Close the rear of a 16 mm air cylinder, 1,500 times a year. Depths are from the body's rear face.

A DIN 472 17 x 1 retaining ring holds the part from behind, with its front face at 2.6 mm. The hole is 17 mm wide down to a shoulder at 3.6 mm. It then narrows from 16.6 mm and is a true 16 mm from 4.4 to 5.8 mm. It widens again round a 1.2 mm air hole in the side, centred at 7 mm, which must never be blocked. The piston comes back to 8.05 mm.

Air at 0.6 MPa pushes the part rearwards with 121 N. It must go in far enough to free the ring's groove, and seal with a 13.5 x 1.5 mm O-ring. The faces round it are anodised.

The load is small and the axial room is short. I turn the cap from 6061-T6 in two chuckings and hard anodise it.

The flange is 16.9 mm across and 0.8 mm thick. Between ring and shoulder there is 1.0 mm, so the cap has 0.2 mm of end play and can be pushed clear of the ring's groove at assembly. In use the air holds it back on the ring.

The O-ring groove starts 1.6 mm from the rear face, which puts the cord on the true 16 mm part of the bore. Its 13.5 mm root leaves 1.25 mm, a squeeze of 17 %.

Beyond the groove a 14.4 mm nose leaves a ring of space for air from the side hole. The cap is 4.7 mm long and ends 0.75 mm short of the piston. A 9 mm hollow saves weight; at its rim the 1.2 mm floor sees about 0.75 x 0.6 x 4.5² / 1.2² = 6 MPa.

The part in build123d (millimetres):

```python
"""Cap. Origin: the rear face."""

from build123d import *

LEAD_IN = 0.3
RECESS_D = 17
BORE_D = 16
CAP_FLANGE_T = 0.8
HOLLOW_D = 9
CAP_L, CAP_PLAY, CAP_FLOOR, CAP_NOSE_D = 4.7, 0.1, 1.2, 14.4
CAP_GROOVE_W, CAP_ROOT_D, CAP_LAND = 1.9, 13.5, 0.6
CAP_GROOVE_AT = 1.6  # keeps the O-ring between the bore's lead-in and its relief


def half_section(*corners):
    """The outline of a round piece, from (diameter, z) corners."""
    with BuildSketch(Plane.XZ) as section:
        Polygon(*[(d / 2, z) for d, z in corners], align=None)
    return section.sketch


groove_end, c = CAP_GROOVE_AT + CAP_GROOVE_W, LEAD_IN
flange_d, land_d, land_end = RECESS_D - CAP_PLAY, BORE_D - CAP_PLAY, groove_end + CAP_LAND
with BuildPart() as cap:
    revolve(half_section(
        (0, 0), (flange_d, 0), (flange_d, CAP_FLANGE_T), (land_d, CAP_FLANGE_T), (land_d, CAP_GROOVE_AT), (CAP_ROOT_D, CAP_GROOVE_AT),
        (CAP_ROOT_D, groove_end), (land_d, groove_end), (land_d, land_end - c), (land_d - 2 * c, land_end), (CAP_NOSE_D, land_end), (CAP_NOSE_D, CAP_L - c),
        (CAP_NOSE_D - 2 * c, CAP_L), (HOLLOW_D + 2 * c, CAP_L), (HOLLOW_D, CAP_L - c), (HOLLOW_D, CAP_FLOOR), (0, CAP_FLOOR)))

result = cap.part
```
